Cover a motor and its sensor board to IP40, removable without unscrewing. Stations run back from the rear face of the adapter in front, heights from the axis.

- Adapter: 60 mm wide, 30 mm up, 31 mm down. Behind its face stands a 3 mm pad, 56 mm wide, which reaches the underside. At each side, at axis height, the pad has a lip 14 mm high, 28.7 mm from the axis, with a groove 1.5 mm long and 27.9 mm from the axis ahead of it.
- Motor: flange 56.4 mm square, from 3 to 8 mm; body to 55 mm. Its lead outlet rises to 35.2 mm between 40 and 50 mm.
- Board: 42 mm square, with a tongue 17.4 mm wide up to 34.2 mm; screw heads end at 69.6 mm.
- Soft cable grommet: from 0 to 12 mm, 24 mm wide at 30 mm up, 17.9 mm at its top, 36.6 mm up; front sloped 45°.

1,500 a year.

At this volume one moulding replaces a folded cover with its screws and cable duct. PC-ABS is tough enough for snap tabs.

The cover is a cup 73.5 mm long with 1.2 mm walls and 0.6° of draft. A ridge 7.5 mm high takes outlet, leads and tongue, and squeezes the grommet by 0.3 mm. Thin ribs centre the cover on the motor's flange with 0.15 mm of play.

Two slits a side, 14 mm long, free a tab 23 mm wide. They are 0.9 mm wide, so a 1 mm wire stays out. Each tab's barb reaches 28.4 mm from the axis and passes the lip by bending 0.3 mm. At the 1.6 mm thick land that strains it 1.5 × 1.6 × 0.3 / 12.8² = 0.4%. A blade in a slit releases it.

The barbs are undercut, so a slide forms their backs through a notch in the underside, which the adapter's pad fills. The slide doesn't free the core, which has to leave between the barbs' tips: where it forms the lands behind them it stands 28.4 mm from the axis, and would catch the square backs of tips at 28.2 mm by 0.2 mm a side. So the tips stand at 28.4 mm, and still reach 0.3 mm behind the lip. The gate sits in a recess 1 mm deep in the closed end, where its stub doesn't stand out.

The model, in CadQuery:

```python
"""Motor cover."""

import math
import cadquery as cq

BODY_DROP = 31  # from the axis down to the underside
BLOCK_W = 60
BLOCK_TOP = 30  # above the axis
PAD_L = 3
BLOCK_MID = (BLOCK_TOP - BODY_DROP) / 2
MOTOR_W = 56.4  # NEMA 23 flange
MOTOR_FLANGE = 5
COVER_L = 73.5
COVER_R = 3
COVER_END_R = 2.5
COVER_WALL = 1.2
COVER_DRAFT = 0.6  # the walls lean in toward the closed end
RIDGE_H = 7.5
RIDGE_W = 26
RIDGE_TOP_W = 19
RIDGE_R = 2
RIDGE_END = 72
RIDGE_END_SLOPE = 20  # degrees
RIDGE_NOSE = 45  # degrees
NOSE_R = 0.8
TAB_W = 23
SLIT_W = 0.9
SLIT_L = 14
WELL_D = 8  # round recess in the closed end, which takes the gate
WELL_L = 1
WELL_TAPER = 15  # degrees
BARB_TIP = 28.4  # from the axis
BARB_W = 12
BARB_FLAT = 0.3
LAND_AT = 28.4  # a land behind each barb; the core draws past the barb only if BARB_TIP is at least this
LAND_DRAFT = 0.5  # degrees
CATCH_GROOVE_W = 1.5
SNAP_PLAY = 0.15
COVER_RIB_AT = 21
COVER_RIB_W = 0.6
NOTCH_L = PAD_L + SNAP_PLAY


def tan(degrees):
    return math.tan(math.radians(degrees))


def block_section(inset, radius):
    return (
        cq.Sketch()
        .rect(BLOCK_W - 2 * inset, BLOCK_TOP + BODY_DROP - 2 * inset)
        .vertices()
        .fillet(radius)
    )


def ridge_section(inset):
    """The cable ridge, carried down into the cover at its own slope."""
    slope = (RIDGE_W - RIDGE_TOP_W) / 2 / RIDGE_H
    half = lambda y: RIDGE_W / 2 - slope * (y - BLOCK_TOP) - inset * math.hypot(1, slope)
    low, high = BLOCK_TOP - RIDGE_H, BLOCK_TOP + RIDGE_H - inset
    return [(-half(low), low), (half(low), low), (half(high), high), (-half(high), high)]


def ridge_form(inset, nose=False):
    lean = COVER_L * tan(COVER_DRAFT)
    ridge = (
        cq.Workplane("XY", origin=(0, 0, -COVER_L))
        .polyline(ridge_section(inset - lean))
        .close()
        .workplane(offset=2 * COVER_L)
        .polyline(ridge_section(inset + lean))
        .close()
        .loft(ruled=True)
    )
    end = cq.Plane((0, BLOCK_TOP, RIDGE_END), (1, 0, 0), (0, tan(RIDGE_END_SLOPE), 1))
    beyond = (
        cq.Workplane(end)
        .workplane(offset=-inset)
        .rect(4 * COVER_L, 4 * COVER_L)
        .extrude(2 * COVER_L)
    )
    upper = lambda e: e.Center().y > BLOCK_TOP - RIDGE_H / 2 and e.Center().z > -COVER_L / 2
    ridge = ridge.cut(beyond)
    ridge = ridge.edges().filter(upper).fillet(RIDGE_R - inset)
    if nose:
        front = cq.Plane((0, BLOCK_TOP, 0), (1, 0, 0), (0, -1, tan(RIDGE_NOSE)))
        ridge = ridge.cut(
            cq.Workplane(front).rect(4 * COVER_L, 4 * COVER_L).extrude(-2 * COVER_L)
        )
        ridge = ridge.faces("<Z").edges().filter(upper).fillet(NOSE_R)
    return ridge.intersect(
        cq.Workplane("XY")
        .box(BLOCK_W, BLOCK_W, RIDGE_END - inset, centered=(True, False, False))
        .translate((0, BLOCK_TOP - RIDGE_H / 2, 0))
    )


def cover_form(inset, nose=False):
    """The cover as a solid: its outside, or with an inset the room inside."""
    length = COVER_L - inset
    well_r = WELL_D / 2 + inset
    well = cq.Solid.makeCone(
        well_r - WELL_L * tan(WELL_TAPER),
        well_r,
        WELL_L,
        cq.Vector(0, BLOCK_MID, length - WELL_L),
        cq.Vector(0, 0, 1),
    )
    return (
        cq.Workplane("XY", origin=(0, BLOCK_MID, 0))
        .placeSketch(block_section(inset, COVER_R - inset + length * tan(COVER_DRAFT) / 2))
        .extrude(length, taper=COVER_DRAFT)
        .faces(">Z")
        .edges()
        .fillet(COVER_END_R - inset)
        .union(ridge_form(inset, nose))
        .cut(cq.Workplane(obj=well))
    )


def widening_block(width, depth, origin, draft):
    """A block as long as the cover, which grows on all four sides toward the closed end."""
    growth = 2 * COVER_L * tan(draft)
    return (
        cq.Workplane("XY", origin=origin)
        .rect(width, depth)
        .workplane(offset=COVER_L)
        .rect(width + growth, depth + growth)
        .loft(ruled=True)
    )


room, wall = MOTOR_W + 2 * SNAP_PLAY + 2 * (PAD_L + MOTOR_FLANGE) * tan(COVER_DRAFT), BLOCK_W / 2 - COVER_WALL
cover = cover_form(0, nose=True).cut(cover_form(COVER_WALL))

# ribs and lands that centre it on the motor's flange
land = widening_block(
    BLOCK_W / 2 - LAND_AT, BARB_W, ((BLOCK_W / 2 + LAND_AT) / 2, 0, NOTCH_L), LAND_DRAFT
)
supports = land.union(land.rotate((0, 0, 0), (0, 0, 1), 180))
for y in (-COVER_RIB_AT, COVER_RIB_AT):
    rib = widening_block(
        BLOCK_W - room / 2, COVER_RIB_W, ((BLOCK_W + room / 2) / 2, y, 0), COVER_DRAFT
    )
    for angle in (0, 90, 180, 270):
        supports = supports.union(rib.rotate((0, 0, 0), (0, 0, 1), angle))
supports = supports.cut(
    cq.Workplane("XY").box(4 * BLOCK_W, 4 * BLOCK_W, NOTCH_L, centered=(True, True, False))
).intersect(cover_form(COVER_WALL / 2))
cover = cover.union(supports)

# the notch in the underside
notch = (
    cq.Workplane("XY", origin=(0, -BLOCK_W / 2, 0))
    .rect(2 * wall, BLOCK_W)
    .extrude(NOTCH_L, taper=COVER_DRAFT)
)
cover = cover.cut(notch)

# the slits that free the two snap tabs
slits = (
    cq.Workplane("YZ", origin=(0, BLOCK_MID, SLIT_L / 2))
    .rarray(TAB_W + SLIT_W, 1, 2, 1)
    .rect(SLIT_W, SLIT_L)
    .extrude(BLOCK_W, both=True)
)
cover = cover.cut(slits)

# a barb on each tab drops into the adapter's groove
root, heel = wall + COVER_WALL / 2, CATCH_GROOVE_W - SNAP_PLAY
barb = (
    cq.Workplane("XZ")
    .polyline([(wall, 0), (root, 0), (root, heel), (BARB_TIP, heel), (BARB_TIP, heel - BARB_FLAT)])
    .close()
    .extrude(BARB_W / 2, both=True)
)
cover = cover.union(barb).union(barb.mirror("YZ"))

result = cover
```
